Wheel rim for a small indoor robot car; 40,000 a year. Distances are inboard from the wheel's middle plane.

- **Tyre:** a hollow rubber shell, 65 mm across and 26.5 mm wide. Its two beads are 47.4 mm across inside when free, with outer faces 22 mm apart. Outside them the sidewalls narrow to 50 mm. It has to be stretched on by hand and stay on in skid turns.
- **Shaft:** 5.4 mm acetal with flats 3.7 mm apart. The flats run from 18.7 mm to the shaft's end at 10.4 mm.
- **Gearbox:** its face is at 19.5 mm. Screw heads stand out to 14.1 mm, between 19 and 26 mm from the axis.
- **Loads:** 3 N of weight and 0.095 N m of torque.

The wheel is pushed on and pulled off by hand, without tools.

I mould the rim in ABS, stiff enough for the tyre and tough enough to be pushed on and off.

The barrel is 26 mm wide, so its inner edge passes the screw heads with 1.1 mm to spare. The tyre sits on a 48.4 mm seat, 1 mm larger than its beads, between two lips 1.3 mm high and 2 mm wide that keep it on when the car skids sideways.

The shaft ends well short of the wheel's middle. The hub therefore stands 5.5 mm out of the inner face, to 1 mm from the gearbox, and grips 8.1 mm of the flats. The bore has draft and is 0.1 mm loose at its far end. Four straight crush ribs, 0.12 mm tight, hold the wheel, while the flats carry the torque. Beyond the shaft the hub is cored to avoid a thick lump.

Five spokes near the outer face join hub and barrel. A wall 1.2 mm thick and 4 mm deep under their edges stiffens them without thick sections.

The part in build123d (millimetres):

```python
"""Rim. The inner face lies on z = 0 and z points outboard; the wheel's middle plane is z = 13."""

from math import cos, pi, radians, sin, tan
from build123d import *

UP = (Align.CENTER, Align.CENTER, Align.MIN)
DRAFT = 0.7  # degrees, on moulded walls
TRACK = 135
RIM_W, RIM_LIP_R, RIM_SEAT_R, RIM_BORE_R, RIM_LIP = 26, 25.5, 24.2, 22.7, 2
SPOKES, SPOKE_TIP, SPOKE_VALLEY_R, SPOKE_WALL, SPOKE_RIB, SPOKE_ROUND = 5, 6, 10.8, 1.2, 4, 0.6
SPOKE_Z, SPOKE_TIP_Z, SPOKE_TOP_Z = 22.2, 23.6, 24.8  # underside, face at the rim, face at the dish
DISH_R, DISH_Z, CAP_R, CAP_Z = 8.2, 21.9, 4.6, 24
HUB_R, HUB_OUT, HUB_CORE = 4, 5.5, 3  # the hub stands out of the inner face
SHAFT_D = 5.4
SHAFT_FLAT = 3.7
SHAFT_L = 37
PUSH_PLAY, PUSH_FIT, RIB_LAND = 0.1, 0.12, 0.1  # the wheel goes on by hand: the bore is clear of the shaft, four crush ribs grip it, and the flats carry the torque
MOTOR_Y = 38.6


def polar(r, angle):
    return r * cos(angle), r * sin(angle)


def moved(places, at, angle=0):
    """The points, turned about the origin by angle in degrees, then shifted by at."""
    return [tuple((Location((*at, 0), angle) * Pos(*place)).position)[:2] for place in places]


def double_d(d, flat):
    with BuildSketch() as outline:
        Circle(d / 2)
        Rectangle(2 * d, flat, mode=Mode.INTERSECT)
    return outline.sketch


def ribbed_bore(depth):
    """It takes the output shaft from its mouth on z = 0. The walls have draft, and a straight crush rib runs along each flat and each round side."""
    mouth = PUSH_PLAY + 2 * depth * tan(radians(DRAFT))
    with BuildPart() as bore:
        extrude(double_d(SHAFT_D + mouth, SHAFT_FLAT + mouth), depth, taper=DRAFT)
        with BuildSketch():
            for size, angle in ((SHAFT_D, 0), (SHAFT_FLAT, 90)):
                with PolarLocations((size - PUSH_FIT) / 2, 2, start_angle=angle):
                    Polygon((0, RIB_LAND / 2), (0, -RIB_LAND / 2), (1, -0.6), (1, 0.6), align=None)
        extrude(amount=depth, mode=Mode.SUBTRACT)
    return bore.part


def spoke_star():
    reach = (RIM_BORE_R + RIM_SEAT_R) / 2
    with BuildSketch() as star:
        spoke = [(reach, -SPOKE_TIP / 2), (reach, SPOKE_TIP / 2), polar(SPOKE_VALLEY_R, pi / SPOKES)]
        Polygon([point for k in range(SPOKES) for point in moved(spoke, (0, 0), 360 * k / SPOKES)], align=None)
        fillet([v for v in star.vertices() if Vector(v).length < 2 * SPOKE_VALLEY_R - 1], 2.5)
    return star.sketch


star = spoke_star()
hub_top = DISH_Z - 1.3
with BuildPart() as rim:
    with BuildSketch(Plane.XZ) as face:  # spoke faces, dish and cap
        Polygon((0, hub_top), (DISH_R + 0.4, hub_top), (DISH_R + 1, SPOKE_Z), (RIM_SEAT_R, SPOKE_Z), (RIM_SEAT_R, SPOKE_TIP_Z), (DISH_R, SPOKE_TOP_Z),
                (DISH_R - 1, DISH_Z), (CAP_R + 0.2, DISH_Z), (CAP_R, CAP_Z), (0, CAP_Z), align=None)
        fillet([v for v in face.vertices() if v.X > 0 and v.Y > SPOKE_TIP_Z + 0.1], 0.9)
    revolve(axis=Axis.Z)
    extrude(star, RIM_W, mode=Mode.INTERSECT)
    fillet([edge for edge in rim.faces().filter_by(GeomType.CONE).sort_by(SortBy.AREA)[-1].outer_wire().edges() if (edge @ 0.5).Z > SPOKE_TIP_Z + 0.1], SPOKE_ROUND)
    with BuildPart():  # a wall under the edge of each spoke
        with BuildSketch(Plane.XY.offset(SPOKE_Z).reverse()):
            add(star)
        extrude(amount=SPOKE_RIB, taper=1)
        with BuildSketch(Plane.XY.offset(SPOKE_Z - SPOKE_RIB)):
            add(star)
            offset(amount=-SPOKE_WALL, kind=Kind.INTERSECTION)
        extrude(amount=SPOKE_RIB, taper=1, mode=Mode.SUBTRACT)
    with BuildSketch(Plane.XZ):  # barrel with its two lips, and the hub
        Polygon((RIM_BORE_R + 0.8, 0), (RIM_LIP_R, 0), (RIM_LIP_R, RIM_LIP - 0.3), (RIM_SEAT_R, RIM_LIP), (RIM_SEAT_R, RIM_W - RIM_LIP),
                (RIM_LIP_R, RIM_W - RIM_LIP + 0.3),
                (RIM_LIP_R, RIM_W), (RIM_SEAT_R - 0.2, RIM_W), (RIM_SEAT_R - 0.4, RIM_W - 0.9), (RIM_BORE_R + 0.1, RIM_W - 0.9),
                (RIM_BORE_R, SPOKE_Z), (RIM_BORE_R + 0.3, 0.5), align=None)
        Polygon((0, -HUB_OUT), (HUB_R, -HUB_OUT), (HUB_R + 0.3, hub_top), (0, hub_top), align=None)
    revolve(axis=Axis.Z)
    bore_end = MOTOR_Y + SHAFT_L / 2 - (TRACK - RIM_W) / 2
    with Locations((0, 0, -HUB_OUT)):
        add(ribbed_bore(HUB_OUT + bore_end), mode=Mode.SUBTRACT)
    with BuildSketch(Plane.XY.offset(-HUB_OUT)):
        add(double_d(SHAFT_D + 0.8, SHAFT_FLAT + 0.8))
    extrude(amount=0.5, taper=45, mode=Mode.SUBTRACT)
    with Locations((0, 0, bore_end)):
        Cone(HUB_CORE / 2 + 0.2, HUB_CORE / 2, CAP_Z - 1.5 - bore_end, align=UP, mode=Mode.SUBTRACT)

result = rim.part
```
